Design the spindle about which a small trailer rolls, 15 degrees each way, behind its tractor. At one end it is fixed for good to the upright back of a 3 mm steel clevis, which has a 10 mm locating hole and is flat for 19 mm above and below it. From there it runs through two plastic bushes with 15.2 mm bores, chamfered 0.5 mm at the flange face, whose outer flange faces are 54 mm apart, and an M10 locknut with a washer, 13.4 mm together, keeps it in. It pulls with up to 121 N, and bends with 41 N m at the first bush when the machine is lifted by its front. Twenty a year, used in wet soil.

Bending decides the diameter. A 15 mm journal has a section modulus of 331 mm³, so 41 N m gives 124 MPa, about half the yield of S235. That steel also welds readily to the clevis.

A 32 mm flange, 3 mm thick, spreads the load on the clevis's back and leaves 3 mm of flat plate above and below for the weld. A 9.7 mm spigot centres it in the 10 mm hole while it is welded, and stops short of the plate's far side.

The journal ends in a shoulder 54.3 mm from the flange. The washer seats on it, so the nut can be tightened fully while the bushes keep 0.3 mm of end play. The M10 thread is 16 mm long with its relief, enough for washer and nut. Journal and thread are turned in one chucking to keep them in line, and the welded piece is zinc plated.

The model, in build123d:

```python
"""Hitch spindle. z = 0 on the clevis's back."""

from build123d import *

PLATE = 3
SHAFT_D = 15
SWIVEL_L = 50
SPINDLE_FLANGE = 32
SPIGOT_D = 10
SPINDLE_THREAD = 10
SPINDLE_THREAD_L = 16
SPINDLE_RELIEF = 2.5
BUSH_FLANGE = 2
END_PLAY = 0.3
SPINDLE_SHOULDER = PLATE + SWIVEL_L + 2 * BUSH_FLANGE + END_PLAY
SPINDLE_TIP = SPINDLE_SHOULDER + SPINDLE_THREAD_L
SPINDLE_BACK = [(SPIGOT_D / 2 - 0.6, -2.5), (SPIGOT_D / 2 - 0.15, -2), (SPIGOT_D / 2 - 0.15, 0), (SPINDLE_FLANGE / 2, 0)]
SPINDLE_BODY = [(SPINDLE_FLANGE / 2, PLATE), (SHAFT_D / 2, PLATE, 0.5), (SHAFT_D / 2, SPINDLE_SHOULDER - 0.5), (SHAFT_D / 2 - 0.5, SPINDLE_SHOULDER)]
SPINDLE_NECK = [(SPINDLE_THREAD / 2 - 1.1, SPINDLE_SHOULDER), (SPINDLE_THREAD / 2 - 1.1, SPINDLE_SHOULDER + SPINDLE_RELIEF), (SPINDLE_THREAD / 2, SPINDLE_SHOULDER + SPINDLE_RELIEF)]
SPINDLE_END = [(SPINDLE_THREAD / 2, SPINDLE_TIP - 1.2), (SPINDLE_THREAD / 2 - 1.2, SPINDLE_TIP)]


def outline(points, plane=Plane.XY):
    """A sketch through points; a third number rounds that corner."""
    with BuildSketch() as shape:
        with BuildLine():
            Polyline(*[p[:2] for p in points], close=True)
        make_face()
        for x, y, radius in (p for p in points if len(p) == 3):
            fillet(shape.vertices().sort_by_distance((x, y, 0))[0], radius)
    return plane * shape.sketch


points = [(0, SPINDLE_BACK[0][1]), *SPINDLE_BACK, *SPINDLE_BODY, *SPINDLE_NECK, *SPINDLE_END, (0, SPINDLE_TIP)]

with BuildPart() as piece:
    revolve(outline(points, Plane.XZ), Axis.Z)

result = piece.part
```
